An insulating board carries the nine terminals of a 230/460 V motor. 20,000 a year.

Datum: the tops of two posts with M4 threads, 70 mm apart; the board's centre lies midway.
- The supply cable passes just above the datum, so terminals and nuts must stay below it. The box's floor is 10.5 mm below, with an opening about 59 mm wide. Four screw heads, 8 mm across and 3.1 mm high, stand on it at the corners of a 57 mm square round the board's centre; the board must clear them.
- Brass M4 studs in three rows of three. Each reaches 7.5 mm above its seat and has a 7 mm hexagon below it, 3.5 mm high, then a grooved 3.5 mm tail that ends 8.5 mm under the seat. Leads are soldered to the tails.
- Links 8 mm wide join studs 18 mm apart, along the columns or across one outer row. Nuts are 8.1 mm over their corners.
- Different phases: at least 9.5 mm apart.
- Supply lugs on the other outer row must not turn while they are tightened.

Soldering and hot terminals rule out a plastic that softens, so the board is BMC, a thermoset, compression moulded round the studs. Their hexagons stop them from turning and the grooves from pulling out. An 11 mm boss under each stud backs it up.

With studs 18 mm apart, 18 - 8.1 = 9.9 mm stays between nuts of different phases.

The board is a tray 52 mm square and 10 mm high, with an 8 mm apron under the supply lugs, hung between the posts by two ears 5 mm thick. Its deck is 2 mm thick and the stud seats lie 7.5 mm below the datum, so the studs end level with it.

The screw heads on the floor leave 57 - 8 = 49 mm between them, so the apron, 48 mm wide, passes with 0.5 mm on each side. The tray is wider, but its corners are rounded to 8 mm and clear the heads by (28.5 - 18) × √2 - 8 - 4 = 2.8 mm.

Walls separate three lanes, 12.4 mm wide, which take the links along the columns. A cross lane, 9 mm wide, takes them across one outer row. At the opposite row three channels 8.6 mm wide hold the supply lugs straight. The tray's walls have 1° of draft.

The model, in build123d:

```python
"""Terminal board. Its origin is the middle of the tray's underside, 10 mm below the datum; z points up.

POST_H and BOARD_Z are heights from the underside of the box.
"""

from math import radians, tan
from build123d import *

M4 = 4
M4_CLEAR = 4.5
POST_PITCH = 70
POST_H = 13.5
BOARD_W, BOARD_Z, DECK_T, BOARD_EAR_T, BOARD_EAR_W = 52, 3.5, 2, 5, 10
BOARD_H, LANE_W, APRON_W, APRON_Y = POST_H - BOARD_Z, 12.4, 48, -34
STUD_PITCH, STUD_SEAT, STUD_L, STUD_HEX, STUD_HEX_H, STUD_BOSS_H = 18, DECK_T + 0.5, 7.5, 7, 3.5, 3.2
M4_PITCH, M4_BLANK, TAIL_D, TAIL_END, TAIL_GROOVE, CUP_D, CUP_L = 0.7, 3.55, 3.5, -8.5, (2.8, -5, -4), 1.5, 2.5
LINK_W = 8
FLIP = Rot(180, 0, 0)
FROM_FLOOR = (Align.CENTER, Align.CENTER, Align.MIN)
BOARD_POSTS = [(-POST_PITCH / 2, 0), (POST_PITCH / 2, 0)]
STUDS = [(column * STUD_PITCH, row * STUD_PITCH) for row in (-1, 0, 1) for column in (-1, 0, 1)]  # 1 2 3, 7 8 9, 4 5 6


def slope(angle):
    return tan(radians(angle))


def turned(*outline):
    """The body that an outline of (radius, z) or (radius, z, corner radius) sweeps about z."""
    with BuildPart() as body:
        with BuildSketch(Plane.XZ) as section:
            Polygon(*[p[:2] for p in outline], align=None)
            for r, z, corner in (p for p in outline if len(p) == 3):
                fillet(section.vertices().sort_by_distance((r, z, 0))[0], corner)
        revolve(axis=Axis.Z)
    return body.part


def ring(bore, outside, height):
    return turned((bore / 2, 0), (outside / 2, 0), (outside / 2, height), (bore / 2, height))


def pin(d, length, draft):
    """A drafted boss or core pin that stands on z = 0, d across at its foot."""
    return Solid.make_cone(d / 2, d / 2 - length * slope(draft), length)


def cored_hole(length):
    """A clearance hole for M4 as cast or moulded: it opens toward z = 0."""
    return pin(M4_CLEAR - 0.1 + 2 * length * slope(2.5), length, 2.5)


def make_stud():
    """Links and lugs are clamped on its hexagon; the groove anchors it in the board, and the lead is soldered into its tail."""
    tail, (groove_d, groove_from, groove_to) = TAIL_D / 2, TAIL_GROOVE
    with BuildPart() as stud:
        add(turned((0, TAIL_END), (tail, TAIL_END), (tail, -1), (M4_BLANK / 2, -1), (M4_BLANK / 2, M4_PITCH), (M4 / 2, M4_PITCH), (M4 / 2, STUD_L), (0, STUD_L)))
        with Locations(FLIP):
            add(hexagon(STUD_HEX, STUD_HEX_H))
        with Locations((0, 0, groove_from)):
            add(ring(groove_d, STUD_HEX, groove_to - groove_from), mode=Mode.SUBTRACT)
        with Locations((0, 0, TAIL_END)):
            Cylinder(CUP_D / 2, CUP_L, align=FROM_FLOOR, mode=Mode.SUBTRACT)
    return stud.part


def board_lanes():
    """A walled lane for each phase, one across the studs 4, 5 and 6, and a channel for each supply lug, which keeps it from turning."""
    top = Plane.XY.offset(BOARD_H)
    with BuildPart() as lanes:
        with BuildSketch(top):
            with GridLocations(STUD_PITCH, 0, 3, 1):
                SlotCenterToCenter(2 * STUD_PITCH, LANE_W, rotation=90)
        extrude(amount=DECK_T - BOARD_H, taper=1)
        with BuildSketch(top):
            with Locations((0, STUD_PITCH)):
                Rectangle(2 * STUD_PITCH, LINK_W + 1)
            with Locations(*STUDS[:3]):
                Rectangle(LINK_W + 0.6, STUD_PITCH, align=(Align.CENTER, Align.MAX))
        extrude(amount=DECK_T - BOARD_H, taper=1)
    return lanes.part


def board_body():
    top = Plane.XY.offset(BOARD_H)
    with BuildPart() as board:
        with BuildSketch(top) as outline:
            RectangleRounded(BOARD_W, BOARD_W, BOARD_W / 2 - STUD_PITCH)
            Rectangle(POST_PITCH - BOARD_EAR_W - 1, BOARD_EAR_W + 1)
            Rectangle(APRON_W, -APRON_Y, align=(Align.CENTER, Align.MAX))
            fillet([v for v in outline.vertices() if STUD_PITCH not in (round(abs(v.X)), round(abs(v.Y)))], 1)
        extrude(amount=-BOARD_H, taper=1)
        add(board_lanes(), mode=Mode.SUBTRACT)
        with BuildSketch(top):
            with GridLocations(POST_PITCH - 5, 0, 2, 1):
                RectangleRounded(BOARD_EAR_W + 5, BOARD_EAR_W, 2)
        extrude(amount=BOARD_EAR_T, taper=1.5)
        with Locations(*[(x, y, BOARD_H) for x, y in BOARD_POSTS]):
            add(cored_hole(BOARD_EAR_T), mode=Mode.SUBTRACT)
        with Locations(*[Pos(x, y) * FLIP for x, y in STUDS]):
            add(pin(11, STUD_BOSS_H, 5))
    return board.part


def hexagon(across, height):
    with BuildPart() as prism:
        with BuildSketch():
            RegularPolygon(across / 2, 6, major_radius=False)
        extrude(amount=height)
    return prism.part


with BuildPart() as board:
    add(board_body())
    with Locations(*[(x, y, STUD_SEAT) for x, y in STUDS]):
        add(make_stud(), mode=Mode.SUBTRACT)

result = board.part
```
